- The driving gear of a gerotor oil pump: at least 3 l/min at 5 bar and about 1400 r/min, in either rotation.
- Outer rotor: seven round lobes of 4 mm radius, centred on a circle of 14.5 mm radius. Its axis lies 1.5 mm from the shaft's.
- Housing: a flat-bottomed pocket 12.5 ±0.015 mm deep under a flat cover. Total end play must stay between 0.02 and 0.06 mm.
- Shaft: 9.96 mm, with a loose 3 x 14 mm cross pin whose axis is 1.6 mm above the pocket's floor. Nothing else holds shaft or pin endwise.
- Torque up to 0.89 N m, through the pin.
- Runs in ISO VG 46 oil; 6,000 a year.

Seven outer lobes call for six here. The profile is the path of an outer lobe's centre, moved in by the lobe's radius plus 0.04 mm of play. Tips come to 11.96 mm radius and roots to 8.96 mm. At 12.46 mm wide that displaces 2.4 to 2.5 cm³ a turn, or about 3.4 l/min before leakage.

Such a profile is costly to cut but simple to press, so the rotor is sintered steel, sized, then ground in the bore and on both faces. A width of 12.46 ±0.005 mm keeps the end play within its limits. It isn't quenched, since distortion could use up the 0.04 mm.

A groove 3.1 mm wide and 3.2 mm deep, pressed into the floor-side face, takes the pin. It traps the pin against the floor, and so locates the shaft. It points at two lobes, where 4.7 mm of metal remains beyond its ends.

The part in build123d (millimetres):

```python
"""Inner rotor. The groove in its floor-side face, at z = 0, takes the drive pin."""

from math import atan2, cos, radians, sin
from build123d import *

POCKET_H = 12.5
LOBES = 7
OFFSET = 1.5
LOBE_CIRCLE_R = 14.5
LOBE_R = 4
TIP_PLAY = 0.04
END_PLAY = 0.04
ROTOR_W = POCKET_H - END_PLAY
JOURNAL_D = 10
PIN_D = 3
PIN_L = 14
PIN_PLAY = 0.1
PIN_GROOVE_H = 3.2


def trochoid(t):
    """A point of the inner rotor: the path of an outer lobe's centre, moved in by the lobe's radius."""
    normal = atan2(LOBE_CIRCLE_R * sin(t) + LOBES * OFFSET * sin(LOBES * t), LOBE_CIRCLE_R * cos(t) + LOBES * OFFSET * cos(LOBES * t))
    return (LOBE_CIRCLE_R * sin(t) + OFFSET * sin(LOBES * t) - (LOBE_R + TIP_PLAY) * sin(normal),
            LOBE_CIRCLE_R * cos(t) + OFFSET * cos(LOBES * t) - (LOBE_R + TIP_PLAY) * cos(normal))


def pin_groove():
    with BuildSketch() as groove:
        RectangleRounded(PIN_D + PIN_PLAY, PIN_L + 0.6, 0.4)
    return groove.sketch


def inner_rotor_section(stock=0):
    with BuildSketch() as section:
        with BuildLine():
            for start in range(0, 360, 30):
                Spline(*[trochoid(radians(-start - a)) for a in range(0, 31, 2)])
        make_face()
        Circle(JOURNAL_D / 2 - stock, mode=Mode.SUBTRACT)
    return section.face()


with BuildPart() as rotor:
    extrude(inner_rotor_section(), ROTOR_W, dir=(0, 0, 1))
    extrude(pin_groove(), PIN_GROOVE_H, mode=Mode.SUBTRACT)

result = rotor.part
```
